An encoder reads a motor shaft to 65,536 counts a turn. This part joins the two shafts, which are never quite in line, and must not add lost motion.

Datum: the motor shaft's end face, positive toward the encoder.

- The motor shaft is 20 mm in diameter. Its end has a slot 4 wide and 5.5 deep.
- The encoder shaft, 10 mm in diameter, starts at 4.0. Its slot is the same size but lies at 90° to the first.
- The surrounding bore is 30 mm up to 7.5, then 19.5.
- Two leaf springs are supplied, one for each slot: shallow Vs 13 long, 2.5 wide and 1.8 high as fitted. Each pushes with 8 N, good for 35 N mm; the encoder drags with 13 N mm. They must not fall out during assembly.
- Offset up to 0.1 mm, end float up to 0.3 mm.
- 2,000 rpm, 95 °C, no lubrication.
- 3,000 a year.

A cross slider takes up offset by sliding in two slots at right angles, and it needs little length. It is a disc 18 mm across and 2.5 thick with a tongue on each face. In the 4 mm between the shafts it floats 0.75 mm each way.

Each tongue is 3.8 mm wide in a 4 mm slot, so that it slides. That 0.2 mm alone would be over 2° on the small shaft. A leaf therefore sits in a pocket in the tongue and keeps its other side on one flank of the slot. The pocket lies in the last 2.5 mm of the tongue, and its floor is 0.2 mm past the middle, which gives the leaf its 1.8 mm. Lips 0.8 mm thick hook over the leaf's ends, so it can slip out only endways, through the tongue's open tip. Nothing in the shape stops it there until the slot closes the way: 13 mm long in a pocket of 13.5, a loose leaf drops out of a tongue that points down. I therefore fix each leaf with a small drop of silicone adhesive under one end, which is held against the pocket's floor and end wall until the drop has cured; only then is the coupling fitted. A leaf weighs 0.08 g, or 0.0008 N, so a bond that bears only 0.1 N holds it more than 100 times over. The silicone stays soft, so that this end can still tilt and the other slide as the leaf flattens; epoxy would clamp the end, and could more than double the 8 N or crack.

I mould it in PPS with 40 % glass, which stays stiff at 95 °C and slides dry on steel. The pockets open at the tongues' ends, so the mould needs no slides. Chamfered tips find the slots.

The model, in CadQuery:

```python
"""Encoder coupling. A cross slider. Each tongue lies on one flank of its slot; a pocket with lips carries the leaf that bears on the other.

z = 0 is the middle of the disc, 2 mm from the motor shaft's end face; z points toward the encoder."""

import cadquery as cq

DRIVE_SLOT_W = 4
DRIVE_SLOT_DEPTH = 5.5
COUPLING_D, COUPLING_T, TONGUE_L, COUPLING_PLAY = 18, 2.5, 16, 0.2
LEAF_SPAN = 13
LEAF_W = 2.5
LEAF_FLOOR = 0.2
LEAF_LIP = 0.8

LEAF_Z = DRIVE_SLOT_DEPTH - LEAF_W

back, open_side = -DRIVE_SLOT_W / 2, DRIVE_SLOT_W / 2 - COUPLING_PLAY
tongue = (
    cq.Workplane("XY", origin=(0, (back + open_side) / 2, 0))
    .box(TONGUE_L, open_side - back, DRIVE_SLOT_DEPTH, centered=(True, True, False))
    .edges("|Z")
    .fillet(0.5)
    .faces(">Z")
    .edges()
    .chamfer(0.3)
)
# the pocket is open at the tip; a drop of silicone under one end keeps the leaf in
leaf_room = cq.Workplane("XY", origin=(0, LEAF_FLOOR, LEAF_Z)).box(
    LEAF_SPAN + 0.5, open_side - LEAF_LIP - LEAF_FLOOR, LEAF_W, centered=(True, False, False)
)
window = cq.Workplane("XY", origin=(0, LEAF_FLOOR, LEAF_Z)).box(
    LEAF_SPAN - 2 * LEAF_LIP, DRIVE_SLOT_W, LEAF_W, centered=(True, False, False)
)
tongue = tongue.cut(leaf_room).cut(window).translate((0, 0, COUPLING_T / 2))

# toward the encoder and toward the motor
motor_tongue = tongue.rotate((0, 0, 0), (1, 0, 0), 180).rotate((0, 0, 0), (0, 0, 1), 90)
slider = (
    cq.Workplane("XY")
    .circle(COUPLING_D / 2)
    .extrude(COUPLING_T / 2, both=True)
    .union(tongue)
    .union(motor_tongue)
)

result = slider
```
